The round magnetic shield on an electron microscope's column, spun from 1.5 mm sheet to 188 mm in outside diameter and then painted, has two 10 mm key holes on opposite sides that must be covered in the finished instrument. Measured down from the shield's top edge, the holes are centred at 20 mm; a port's opening reaches down to 10.5 mm and an aperture drive's opening begins at 29 mm, and both must stay free. The cover goes on from above before the next column section is fitted, is in plain view in a laboratory, carries no load and must not disturb the magnetic shielding; 80 instruments a year take one each.

A closed ring covers both holes with one piece and needs no screws through the shield. It is turned from aluminium tube, which is not magnetic and so leaves the shielding as it is, then painted and glued on.

The height comes from the openings above and below. They leave 18.5 mm, and the ring is 18 mm high. It sits from 11 to 29 mm below the shield's top, centred on the holes, and overlaps each 10 mm hole by 4 mm above and below.

The bore is 189 mm, which leaves 0.5 mm all round. A close fit with only 0.05 mm all round would be too tight: the shield's paint alone is about as thick, and a spun shell of this size is easily a few tenths of a millimetre out of round, so the ring would jam on its way down. The 0.5 mm takes up paint and roundness, and a gap-filling glue fills the rest. Outside it measures 193 mm, which makes a wall of 2 mm. Both outer edges have a 0.5 mm chamfer, since hands and cloths pass over them.

CAD program (CadQuery, mm):

```python
"""Column band. It covers both key holes near the shield's top.
z = 0 is its lower edge, 29 mm below the shield's top edge; z points up."""

import cadquery as cq

COLUMN_SHIELD_D = 188
BAND_H = 18
BAND_T = 2.5  # from the shield outward: the gap and a wall of 2
BAND_GAP = 0.5  # all round, for paint, roundness and glue

result = (
    cq.Workplane("XY")
    .circle(COLUMN_SHIELD_D / 2 + BAND_T)
    .extrude(BAND_H)
    .faces("<Z or >Z")
    .edges()
    .chamfer(0.5)
    .cut(cq.Workplane("XY").circle(COLUMN_SHIELD_D / 2 + BAND_GAP).extrude(BAND_H))
)
```
